This piece closes the wheel side of a toy car's gearbox, outdoors. Coordinates run from the axle, z from the outside of the rear floor.

The rear half ends at z 21 in arcs of 49, 33, 25 and 27.5 mm radius about (0, 0), C (49.5, -16.1), B (61.8, 16.9) and the motor (109.8, 0). Its lip stands 2 mm high and 0.9 wide, 1.1 mm inside the edge. Steel pins need steadying: 4.6 mm at A (89.9, 8.4) up to z 46.4; 5.0 mm at B and 6.0 mm at C, up to z 48.2. C pushes with up to 470 N. The gears on A, B and C end at z 35, 41 and 41; their wheels are 36, 39 and 56 mm across, B's only up to z 26. The motor's pinion, 10 mm across, ends at z 36. A turning nylon flange, 71 mm across, ends at z 48.7 and must stay in; its 63.6 mm lobes come out.

Screws of 2.9 mm arrive from behind at (95.5, 33), (33, -45.5), (-32.8, ±39.1) and (84, -21.5), and a 4.2 mm one from the front at (124.5, 0). At the last two places the rear half has posts, which end at z 31 and z 33.5. We need 100,000 a year.

The cover has to hold three pins upright, keep a flange in and keep dirt out. It is one PP moulding with 2 mm walls and one degree of draft, open towards the rear, so that it leaves a straight mould. C's thrust face is trimmed flush with the drum's inner wall: fully round, it would jut 0.2 mm into the drum, over a width of 3 mm, and hook the core.

The roof follows what lies below: a drum at z 51, a deck at 44 and a lower nose. The drum's opening is 67 mm, which covers the flange by 2 mm all round and clears the lobes by 1.7 mm. A ring inside surrounds the flange with 1 mm of play, room for damp nylon to grow.

The pins' seats are 0.15 mm wider than the pins. They go up into bosses on the deck, joined by outside ribs that spread C's push. A 2 mm hole over each seat lets air out as the cover goes down, though it is also a way in for water. Thrust faces stop 0.2 mm above the gears. The five rear screws cut their own threads in 2.3 mm blind holes.

CAD program (FreeCAD, mm):

```python
"""Cover."""

import math
import FreeCAD as App
import Part
from FreeCAD import Vector

WALL = 2
DRAFT = 1
FINE_DRAFT = 0.6  # gear pins, their seats and bosses, and the screws' pilot holes
INNER_R = 0.5
RIB = 1.5
LEAD_IN, SMALL_LEAD_IN = 0.5, 0.3
# Gear meshes: module, teeth of the pinion, teeth of the wheel
MESH_A = 0.8, 10, 44  # motor to gear A
MESH_B = 1.25, 17, 30  # gear A to gear B
MESH_C = 1.5, 11, 36  # gear B to gear C
MESH_OUT = 2, 10, 42  # gear C to the output gear
TO_C, TO_B, TO_A = -18, 69.5, -17  # bearings of the zigzag from the output to shafts C, B and A


def centres(mesh):
    module, pinion, wheel = mesh
    return module * (pinion + wheel) / 2


def polar(radius, angle):
    return Vector(radius * math.cos(math.radians(angle)), radius * math.sin(math.radians(angle)), 0)


def lean(height, draft=DRAFT):
    return height * math.tan(math.radians(draft))


AT_C = polar(centres(MESH_OUT), TO_C)
AT_B = AT_C + polar(centres(MESH_C), TO_B)
AT_A = AT_B + polar(centres(MESH_B), TO_A)
TO_MOTOR = -math.degrees(math.asin(AT_A.y / centres(MESH_A)))  # the motor lies on the centre line
AT_MOTOR = AT_A + polar(centres(MESH_A), TO_MOTOR)
DRUM_R = 49
NOSE_R = 27.5
FLANK = math.degrees(math.acos((DRUM_R - NOSE_R) / AT_MOTOR.x))  # bearing at which the flanks touch the nose
BULGE_C_R = 33
BULGE_B_R = 25
WAIST = Vector(48.5, 38.5, 0)  # where the flank beside gear B draws in
WAIST_END_X = 72
CORNER_R = 0.8
SHELF_Z = 15  # the motor's seat, close under gear A
PARTING_Z = 21
BULGE_B_Z = 32
NOSE_Z = 35
DECK_Z = 44
DRUM_Z = 51
DRUM_PROUD = 0.1
DRUM_EDGE_R, DECK_EDGE_R = 0.8, 2.4
OPENING_D = 67
STEP_X = 91
POCKET_A_R = 21.2
POCKET_MOTOR_R = 8.5
CREASE_X = 118
CREASE_R = 3
NOSE_SLOPE = 20
PAD_B_R, PAD_B_H = 14.5, 0.8
PAD_C_R, PAD_C_H = 18.5, 0.5
PAD_DRAFT, PAD_EDGE_R = 5, 0.4
PIN_BOSS_R, PIN_BOSS_H = 4.3, 6
PIN_BOSS_A_R, PIN_BOSS_A_H = 4.7, 4
BOSS_EDGE_R = 0.5
VENT_D = 2
RIB_DROP = 0.7  # ribs stop under the tops of their bosses
RIB_END_H, RIB_EDGE_R = 0.3, 0.5
RIB_A_END = Vector(114.5, -1, 0)
RIB_C_END = Vector(87, -28.5, 0)
THRUST_H, THRUST_W = 0.8, 1.5  # the faces that the hubs run against
GUIDE_W, GUIDE_PLAY = 1.4, 1  # a greased ring round the coupling's flange keeps dirt out, and catches it under overload; its play lets the wet nylon swell
LIP_H = 2
LIP_W = 0.9
LIP_PLAY = 0.15


class Pin:
    def __init__(self, at, d, step, length, z, seat_z, top_z):
        self.at, self.d, self.step, self.length = at, d, step, length
        self.z, self.seat_z, self.top_z = z, seat_z, top_z


THRUST_Z = DECK_Z - WALL - THRUST_H
PIN_A = Pin(AT_A, 5, 0, 34, 12.4, SHELF_Z + WALL + THRUST_H, 35.2)
PIN_B = Pin(AT_B, 5.5, 0, 38, 10.2, 18, THRUST_Z)
PIN_C = Pin(AT_C, 8, 0.6, 55, -6.8, WALL + THRUST_H, THRUST_Z)
PINS = [PIN_A, PIN_B, PIN_C]
PIN_SLIP = 0.15
PIN_HEADROOM = 0.5
END_PLAY, OUT_END_PLAY = 0.2, 0.3  # at each end of a hub; more for the long nylon output, which swells
NOSE_SCREW_AT = Vector(124.5, 0, 0)
NOSE_BOSS_R, NOSE_BOSS_Z = 6.5, 35.5
NOSE_CLEAR_D = 4.6
CASE_PILOT_D = 2.3
CASE_PILOT_L = 9.8
POST_PILOT_L = 11.4
SCREW_BOSS_R, SCREW_BOSS_H, SCREW_BOSS_DRAFT = 3.2, 11, 1.5
DRUM_LUG_ANGLE, DRUM_LUG_OUT = 130, 2
NOSE_LUG = Vector(95.5, 33, 0)
WAIST_LUG = Vector(33, -45.5, 0)
DRUM_LUGS = [polar(DRUM_R + DRUM_LUG_OUT, side * DRUM_LUG_ANGLE) for side in (1, -1)]
LUGS = [NOSE_LUG, WAIST_LUG, *DRUM_LUGS]
POST_AT, POST_Z = Vector(84, -21.5, 0), 31  # the screw post inside the case
FLANGE_R, FLANGE_T = 35.5, 2.4
FLANGE_Z = DRUM_Z - WALL - OUT_END_PLAY
ORIGIN = Vector(0, 0, 0)  # the output's axis
Z_DIR = Vector(0, 0, 1)


def boss(at, radius, root_z, tip_z, draft=DRAFT, edge=0):
    """A round boss or core pin that narrows from its root to its tip, upward or downward."""
    height = abs(tip_z - root_z)
    cone = Part.makeCone(radius, radius - lean(height, draft), height, Vector(at.x, at.y, root_z), Vector(0, 0, tip_z - root_z))
    if edge:
        cone = cone.makeFillet(edge, [e for e in cone.Edges if abs(e.CenterOfMass.z - tip_z) < 1e-3])
    return cone


def prism(outline, root_z, tip_z, draft=DRAFT, edge=0):
    """An outline extruded upward with draft from its root to its tip; edge rounds the tip."""
    root = outline.OuterWire.translated(Vector(0, 0, root_z))
    tip = offset(outline, -lean(tip_z - root_z, draft)).OuterWire.translated(Vector(0, 0, tip_z))
    solid = Part.makeLoft([root, tip], True, True)
    if edge:
        solid = solid.makeFillet(edge, [e for e in solid.Edges if abs(e.CenterOfMass.z - tip_z) < 1e-3])
    return solid


def hole(at, diameter, mouth_z, end_z, draft=0, lead=LEAD_IN):
    """The room of a cored hole, with a 45 degree lead-in at its mouth."""
    radius, way = diameter / 2, math.copysign(1, end_z - mouth_z)
    mouth = [(radius + lead, mouth_z), (radius - lean(lead, draft), mouth_z + way * lead)] if lead else [(radius, mouth_z)]
    outline = [(0, mouth_z), *mouth, (radius - lean(abs(end_z - mouth_z), draft), end_z), (0, end_z), (0, mouth_z)]
    profile = Part.Face(Part.makePolygon([Vector(x, 0, z) for x, z in outline]))
    return profile.revolve(ORIGIN, Z_DIR, 360).translated(at)


def rib(start, end, z, height, end_height, width=RIB, draft=DRAFT, edge=0):
    """A drafted rib that stands on z. Its back slopes to end_height; edge rounds it."""
    run = end - start
    length = run.Length

    def rectangle(inset, at_z):
        x1, x2, y = inset, length - inset, width / 2 - inset
        return Part.makePolygon([Vector(px, py, at_z) for px, py in ((x1, -y), (x2, -y), (x2, y), (x1, y), (x1, -y))])

    web = Part.makeLoft([rectangle(0, 0), rectangle(lean(height, draft), height)], True, True)
    if end_height < height:
        above = [(0, height), (length, end_height), (length, height + 1), (0, height + 1), (0, height)]
        above = Part.Face(Part.makePolygon([Vector(px, -width, pz) for px, pz in above]))
        web = web.cut(above.extrude(Vector(0, 2 * width, 0)))
    if edge:
        back = max(web.Faces, key=lambda face: face.CenterOfMass.z)
        web = web.makeFillet(edge, sorted(back.Edges, key=lambda e: e.Length)[-2:])
    turn = App.Rotation(Z_DIR, math.degrees(math.atan2(run.y, run.x)))
    return web.transformed(App.Placement(Vector(start.x, start.y, z), turn).toMatrix())


def offset(face, *amounts):
    """A flat face grown or shrunk by each amount in turn."""
    for amount in amounts:
        face = face.makeOffset2D(amount).Faces[0]
    return face


def disc(at, radius):
    """A round slab under the XY plane, with its seam on the -x side."""
    return Part.makeCylinder(radius, 1, at - Z_DIR).rotated(at, Z_DIR, 180)


def top_face(solid):
    return max(solid.Faces, key=lambda face: face.CenterOfMass.z)


def pear():
    """Drum and nose, joined by a straight flank and a waisted one, as a slab under the XY plane."""
    waist = math.degrees(math.atan2(WAIST.y, WAIST.x) + math.acos(DRUM_R / WAIST.Length))
    back = polar(1, FLANK + 90)
    shoulder = AT_MOTOR + polar(NOSE_R, FLANK)
    drum_start, nose_start = polar(DRUM_R, -FLANK), AT_MOTOR + polar(NOSE_R, -FLANK)
    taper_end = shoulder + back * ((WAIST_END_X - shoulder.x) / back.x)

    # The arc into the waist is tangent to the flank
    chord = WAIST - taper_end
    inward = polar(1, FLANK + 180)
    radius = chord.dot(chord) / (2 * chord.dot(inward))
    half_turn = math.degrees(math.asin(chord.Length / (2 * radius)))
    waist_mid = taper_end + inward * radius + polar(radius, FLANK + half_turn)

    curves = [
        Part.LineSegment(drum_start, nose_start),
        Part.Arc(nose_start, AT_MOTOR + Vector(NOSE_R, 0, 0), shoulder),
        Part.LineSegment(shoulder, taper_end),
        Part.Arc(taper_end, waist_mid, WAIST),
        Part.LineSegment(WAIST, polar(DRUM_R, waist)),
        Part.Arc(polar(DRUM_R, waist), Vector(-DRUM_R, 0, 0), drum_start),
    ]
    return Part.Face(Part.Wire([curve.toShape() for curve in curves])).extrude(Vector(0, 0, -1))


def rim_outline(inset=0):
    """The outline on which base and cover meet."""
    plan = pear().multiFuse([disc(AT_C, BULGE_C_R), disc(AT_B, BULGE_B_R)]).removeSplitter()
    return offset(top_face(plan), CORNER_R, -CORNER_R - inset)  # out and in again rounds the notches


def deck_outline(inset, corner):
    """The high part of the cover, with its pockets over gear A and the motor's pinion."""
    plan = pear().cut(Part.makeBox(2 * DRUM_R, 2 * DRUM_R, 3, Vector(STEP_X, -DRUM_R, -2)))
    plan = plan.multiFuse([disc(AT_C, BULGE_C_R), disc(AT_A, POCKET_A_R), disc(AT_MOTOR, POCKET_MOTOR_R)]).removeSplitter()
    return offset(top_face(plan), CORNER_R, -CORNER_R - inset - corner, corner)  # out, in and out again rounds notches and corners


def brim(solid):
    """The edges between a form's side walls and its faces that look up."""
    lid = []
    for face in solid.Faces:
        u1, u2, v1, v2 = face.ParameterRange
        if abs(face.normalAt((u1 + u2) / 2, (v1 + v2) / 2).z) > 0.5 and face.CenterOfMass.z > PARTING_Z + 1:
            lid += face.Edges
    return [edge for edge in lid if sum(edge.isSame(other) for other in lid) == 1]


def nose_outline(inset, back_x, z):
    """The nose and its two flanks as far back as back_x."""
    radius = NOSE_R - inset
    back = polar(1, FLANK + 90)
    shoulder = AT_MOTOR + polar(radius, FLANK)
    end = shoulder + back * ((back_x - shoulder.x) / back.x)
    low_shoulder, low_end = Vector(shoulder.x, -shoulder.y, 0), Vector(end.x, -end.y, 0)
    curves = [
        Part.LineSegment(low_end, low_shoulder),
        Part.Arc(low_shoulder, AT_MOTOR + Vector(radius, 0, 0), shoulder),
        Part.LineSegment(shoulder, end),
        Part.LineSegment(end, low_end),
    ]
    return Part.Wire([curve.toShape() for curve in curves]).translated(Vector(0, 0, z))


def nose_form(inset, edge):
    """The low end of the cover: a flat, then a slope."""
    top, crease_x = NOSE_Z - inset, CREASE_X - lean(inset, NOSE_SLOPE / 2)
    far_x = crease_x + NOSE_R
    back_x, narrowing = STEP_X - 4 * WALL, lean(DECK_Z - PARTING_Z)
    nose = Part.makeLoft([nose_outline(inset, back_x, PARTING_Z), nose_outline(inset + narrowing, back_x + narrowing, DECK_Z)], True, True)

    # The room above, with the crease rounded
    round_x = crease_x - lean(CREASE_R, NOSE_SLOPE / 2)
    start, middle, end = [
        Vector(round_x + CREASE_R * math.sin(math.radians(a)), -DRUM_R, top - CREASE_R + CREASE_R * math.cos(math.radians(a)))
        for a in (0, NOSE_SLOPE / 2, NOSE_SLOPE)
    ]
    corners = [(far_x, top - lean(NOSE_R, NOSE_SLOPE)), (far_x, DRUM_Z), (0, DRUM_Z), (0, top)]
    sides = Part.makePolygon([end, *[Vector(x, -DRUM_R, z) for x, z in corners], start])
    above = Part.Face(Part.Wire([Part.Arc(start, middle, end).toShape(), *sides.Edges]))
    nose = nose.cut(above.extrude(Vector(0, 2 * DRUM_R, 0)))
    return nose.makeFillet(edge, [e for e in brim(nose) if e.CenterOfMass.x > STEP_X])


def cover_form(inset=0):
    """The cover as a solid; with an inset, the room under it."""
    edge = INNER_R if inset else DECK_EDGE_R
    deck = prism(deck_outline(inset, edge + CORNER_R), PARTING_Z, DECK_Z - inset, edge=edge)
    return deck.multiFuse([
        nose_form(inset, edge),
        boss(AT_B, BULGE_B_R - inset, PARTING_Z, BULGE_B_Z - inset, edge=edge),
        boss(ORIGIN, DRUM_R + DRUM_PROUD - inset, PARTING_Z, DRUM_Z - inset, edge=min(edge, DRUM_EDGE_R)),
        boss(NOSE_SCREW_AT, NOSE_BOSS_R + lean(NOSE_BOSS_Z - PARTING_Z) - inset, PARTING_Z, NOSE_BOSS_Z - inset, edge=BOSS_EDGE_R),
    ]).removeSplitter()


def pin_r(pin, z):
    """A pin's radius at a height in the case."""
    return pin.d / 2 - lean(z - pin.seat_z, FINE_DRAFT) - (pin.step if z >= pin.top_z else 0)


def boss_top(pin):
    return DECK_Z + (PIN_BOSS_A_H if pin is PIN_A else PIN_BOSS_H)


ceiling = DECK_Z - WALL
high, low = PIN_BOSS_H - RIB_DROP, PIN_BOSS_A_H - RIB_DROP
ribs = [(AT_C, AT_B, high, high), (AT_B, AT_A, high, low), (AT_A, RIB_A_END, low, RIB_END_H), (AT_C, RIB_C_END, high, RIB_END_H)]
pilots = [(at, PARTING_Z, PARTING_Z + CASE_PILOT_L) for at in LUGS] + [(POST_AT, POST_Z, POST_Z + POST_PILOT_L)]
# C's thrust face is cut flush with the drum's inner wall, or it would hook the core
drum_room = boss(ORIGIN, DRUM_R + DRUM_PROUD - WALL, PARTING_Z, DRUM_Z - WALL)
thrust_faces = [boss(pin.at, pin.d / 2 + THRUST_W, ceiling + PAD_C_H, pin.top_z).cut(drum_room) for pin in PINS]

# Outside: round pads, the pins' bosses and their ribs, the screw bosses
cover = cover_form()
cover = cover.multiFuse([boss(at, radius, ceiling, DECK_Z + height, PAD_DRAFT, PAD_EDGE_R) for at, radius, height in ((AT_B, PAD_B_R, PAD_B_H), (AT_C, PAD_C_R, PAD_C_H))]).removeSplitter()
cover = cover.multiFuse([boss(pin.at, PIN_BOSS_A_R if pin is PIN_A else PIN_BOSS_R, ceiling, boss_top(pin), FINE_DRAFT, BOSS_EDGE_R) for pin in PINS]).removeSplitter()
cover = cover.multiFuse([rib(start, end, DECK_Z - WALL / 2, first + WALL / 2, last + WALL / 2, edge=RIB_EDGE_R) for start, end, first, last in ribs]).removeSplitter()
cover = cover.multiFuse([boss(at, SCREW_BOSS_R, PARTING_Z, PARTING_Z + SCREW_BOSS_H, SCREW_BOSS_DRAFT, BOSS_EDGE_R) for at in LUGS]).removeSplitter()

# Inside: the hollow of the pad over gear C, the ring round the flange, thrust faces over the gears, the screw post, and the rebate for the base's lip
cover = cover.cut(cover_form(WALL))
cover = cover.cut(boss(AT_C, PAD_C_R - WALL, ceiling, ceiling + PAD_C_H, PAD_DRAFT))
cover = cover.fuse(boss(ORIGIN, FLANGE_R + GUIDE_PLAY + GUIDE_W, DRUM_Z - WALL, FLANGE_Z - FLANGE_T)).removeSplitter()
cover = cover.cut(hole(ORIGIN, 2 * (FLANGE_R + GUIDE_PLAY), FLANGE_Z - FLANGE_T, DRUM_Z - WALL, DRAFT))
cover = cover.multiFuse(thrust_faces).removeSplitter()
cover = cover.fuse(boss(POST_AT, SCREW_BOSS_R, ceiling, POST_Z)).removeSplitter()
cover = cover.cut(prism(rim_outline(WALL - LIP_W - LIP_PLAY), PARTING_Z, PARTING_Z + LIP_H + END_PLAY))

# The drum's opening, the pins' seats with their vents, the screws' holes
cover = cover.cut(boss(ORIGIN, OPENING_D / 2, DRUM_Z - WALL, DRUM_Z, draft=-DRAFT))
for pin in PINS:
    cover = cover.cut(hole(pin.at, 2 * pin_r(pin, pin.top_z) + PIN_SLIP, pin.top_z, pin.z + pin.length + PIN_HEADROOM, FINE_DRAFT, SMALL_LEAD_IN))
    cover = cover.cut(hole(pin.at, VENT_D, boss_top(pin), ceiling, lead=0))
for at, mouth_z, end_z in pilots:
    cover = cover.cut(hole(at, CASE_PILOT_D, mouth_z, end_z, FINE_DRAFT))
cover = cover.cut(hole(NOSE_SCREW_AT, NOSE_CLEAR_D, NOSE_BOSS_Z, NOSE_BOSS_Z - WALL, lead=0))

result = cover.removeSplitter()
Part.show(result)
```
